At the inner knee of a right leg brace, this part is the lower half of the hinge and the upright below it. Distances run from the knee axis. A thigh bar's eye, 4 mm thick with a 9 mm radius and a 19 mm wide bar above, turns on a 7.96 mm bush over a 0.2 mm shim; it must stop at 0 and 120° of bend. A 2 mm steel plate closes the joint's outer face, with three M4 screws on a 15.5 mm radius: one straight ahead of the axis, the others 30 and 60° below it. A lock ring rests 20 mm above the axis and reaches 14.5 mm forward. Below, a slot of 19.15 × 6.15 mm, its floor 8 mm inside the plate, has its mouth 51 to 121 mm down and its stop, with 3 mm corner radii, 160 mm down at the shortest setting. A clamp's 20 mm shoe presses on the bar's outer face 79 to 149 mm down. The setting must be readable at a cover's edge, which crosses the bar 47 to 117 mm down. The load is 30 N·m. We need 150 a year.

Head and bar are milled in one piece, so no joint has to carry the 30 N·m between them. In the plain 19 × 6 mm bar that is 30,000 / 361 = 83 MPa; the stops are more highly loaded, which is why the alloy is 7075-T6.

The head is a disc of 20 mm radius, 8 mm thick. A recess 4.3 mm deep takes eye and shim with 0.1 mm of play and leaves a 3.7 mm floor with the 8 mm H7 bore. The recess's walls are the stops at 0 and 120°. The straight stop eases away from 16.5 mm off the axis, so it meets about 30 / 0.0165 = 1.8 kN short of its edge. In front, the disc is squared out to 15 mm, which backs that stop and supports the ring.

The head thins to 6 mm by 28 mm down, well above the slot. The bar ends at 160 mm with a lead-in, and has fifteen scale marks 5 mm apart. They lie 46 to 116 mm down, so that at each setting one stands 1 mm clear of the cover's edge. Set out from the edge's highest point, they would lie 5 mm higher, and at the longest setting, with the edge at 117 mm, the last mark would stand 6 mm clear of it.

The chamfers at the bar's end are 3 mm. At 2 mm they would foul the 3 mm corners of the slot's stop, and the bar would halt up to 0.3 mm short of it. The outer bar's designer is asked for the same marks and chamfers.

The model, in CadQuery:

```python
"""Inner shank bar. The origin lies on the knee axis, at the bar's inner face: X points down the leg, Z outward, and the finished bar's front lies toward -Y.
KNEE_Z, CALF_GUIDE_Z and the heights in CALF_RIM count up from the ankle axis."""

from math import atan2, cos, radians, sin, tan
import cadquery as cq

KNEE_Z = 360
KNEE_BEND = 120
KNEE_TRAVEL = (-15, 55)
LEAD_IN = 0.3
BAR_W, BAR_T, BAR_CORNER, BAR_LEAD = 19, 6, 3, 2  # the upright's section, milled to h11; the chamfers at its end, which clear the corners of the slot's stop; and the lead-in for the clamp's shoe
TICK_STEP, TICK_L, TICK_R, TICK_DEPTH = 5, 5, 0.5, 0.15  # round-bottomed height scales on the outer face, along the neutral axis
PIVOT_D = 8
WEB = 6
CALF_GUIDE_Z = 182
CALF_RIM = [(-95, 304, 0), (-50, 304, 200), (27, 295, 16)]  # the upper edge of the cover over the slot, from the side: way ahead of the bar's middle, height, corner
RIM_DROP, TICK_GAP = 6, 1  # the edge crosses the bar's middle so far under its highest point, and the marks stand so far clear of it
DISC_R, HEAD_T, HEAD_END = 20, 8, -26  # the shank bar ends in a disc, which is recessed for the thigh bar's eye
HEAD_NECK = 8
EYE_T = 4
SHIM, KNEE_PLAY, RECESS_R = (14, 0.2), 0.1, 6  # a steel shim ring parts the eye from the disc
BUTTRESS_FRONT, BUTTRESS_R = 15, 3  # under the ring's nub the disc is squared off, to back the stop of the straight knee
BUTTRESS_EASE, BUTTRESS_CROWN = 10, 40  # the stop's face curves away to this angle, on this radius, so that the bar bears short of its edge
DIAL_CIRCLE = 15.5
DIAL_STEP = 30
DIAL_SCREWS = 3
KNEE_SLOT = EYE_T + SHIM[1] + KNEE_PLAY


def pivot_bore(z0, z1):
    """Reamed H7, with a lead-in at both ends."""
    r = PIVOT_D / 2
    return (
        cq.Workplane("XZ")
        .polyline([(0, z0), (r + LEAD_IN, z0), (r, z0 + LEAD_IN), (r, z1 - LEAD_IN), (r + LEAD_IN, z1), (0, z1)])
        .close()
        .revolve(360, (0, 0), (0, 1))
    )


def scale_ticks(reading, travel):
    return [reading + x for x in range(travel[0], travel[1] + 1, TICK_STEP)]


SHANK_BAR = dict(
    length=KNEE_Z - CALF_GUIDE_Z - WEB / 2 + KNEE_TRAVEL[0],
    ticks=scale_ticks(KNEE_Z - CALF_RIM[0][1] + RIM_DROP - TICK_GAP, KNEE_TRAVEL),
)


def tick_cutter():
    """A round-ended rod along Y, centred on the origin."""
    end, slant = TICK_L / 2, TICK_R * sin(radians(45))
    return (
        cq.Workplane("XY")
        .moveTo(0, -end - TICK_R)
        .threePointArc((slant, -end - slant), (TICK_R, -end))
        .lineTo(TICK_R, end)
        .threePointArc((slant, end + slant), (0, end + TICK_R))
        .close()
        .revolve(360, (0, 0), (0, 1))
    )


def shank_blank(length):
    """The bar with its disc and buttress, all at the head's thickness."""
    turn = 2 * atan2(BUTTRESS_FRONT, DISC_R)
    touch = (-DISC_R * cos(turn), -DISC_R * sin(turn))
    bar = (
        cq.Workplane("XY")
        .box(length, BAR_W, HEAD_T, centered=(False, True, False))
        .edges("|Z and >X")
        .chamfer(BAR_CORNER)
    )
    return (
        cq.Workplane("XY")
        .moveTo(-DISC_R, 0)
        .lineTo(-DISC_R, -BUTTRESS_FRONT)
        .lineTo(*touch)
        .threePointArc((DISC_R, 0), (-DISC_R, 0))
        .close()
        .extrude(HEAD_T)
        .edges("|Z")
        .edges(cq.selectors.NearestToPointSelector((-DISC_R, -BUTTRESS_FRONT, HEAD_T / 2)))
        .fillet(BUTTRESS_R)
        .union(bar)
        .edges("|Z")
        .edges(cq.selectors.BoxSelector((1, -BAR_W / 2 - 1, 0), (DISC_R, BAR_W / 2 + 1, HEAD_T)))
        .fillet(HEAD_NECK)
    )


def eye_recess(z0):
    """The eye's swing: one wall stops the knee when straight, and the other at full bend."""
    bend, ease = radians(KNEE_BEND), radians(BUTTRESS_EASE)
    straight = cq.Vector(-2 * DISC_R, 0)
    flexed = cq.Vector(-2 * DISC_R * cos(bend), 2 * DISC_R * sin(bend))
    apex = cq.Vector(BAR_W / 2 / tan(bend / 2), -BAR_W / 2)
    edge = cq.Vector(-DISC_R, -BAR_W / 2)
    away = edge + cq.Vector(-DISC_R / 2 * cos(ease), -DISC_R / 2 * sin(ease))
    corners = [apex, edge, away, apex + (straight + flexed) * 2, apex + flexed]
    recess = (
        cq.Workplane("XY", origin=(0, 0, z0))
        .polyline([(p.x, p.y) for p in corners])
        .close()
        .extrude(HEAD_T)
    )
    for p, radius in [(apex, RECESS_R), (edge, BUTTRESS_CROWN)]:
        corner = cq.selectors.NearestToPointSelector((p.x, p.y, z0 + HEAD_T / 2))
        recess = recess.edges("|Z").edges(corner).fillet(radius)
    return recess


def make_shank_bar(length, ticks):
    """The bar's upper end is the knee's lower head; with the steel plate (the dial) screwed on, that is a fork round the thigh bar's eye."""
    step = HEAD_T - BAR_T

    # The upright is thinner than the head, and has a lead-in for the clamp's shoe
    relief = (
        cq.Workplane("XZ")
        .moveTo(-HEAD_END, HEAD_T + step)
        .lineTo(-HEAD_END, HEAD_T)
        .tangentArcPoint((step, -step))
        .lineTo(length - BAR_LEAD, BAR_T)
        .lineTo(length + BAR_LEAD, BAR_T - 2 * BAR_LEAD)
        .lineTo(length + BAR_LEAD, HEAD_T + step)
        .close()
        .extrude(2 * DISC_R, both=True)
    )
    bar = shank_blank(length).cut(relief)

    tick = tick_cutter()
    for x in ticks:
        bar = bar.cut(tick.translate((x, 0, BAR_T + TICK_R - TICK_DEPTH)))

    taps = (
        cq.Workplane("XY")
        .polarArray(DIAL_CIRCLE, -90, DIAL_STEP, DIAL_SCREWS, fill=False)
        .circle(4 / 2)  # M4
        .extrude(HEAD_T)
    )
    return (
        bar.cut(eye_recess(HEAD_T - KNEE_SLOT))
        .cut(pivot_bore(0, HEAD_T - KNEE_SLOT))
        .cut(taps)
    )


result = make_shank_bar(**SHANK_BAR)
```
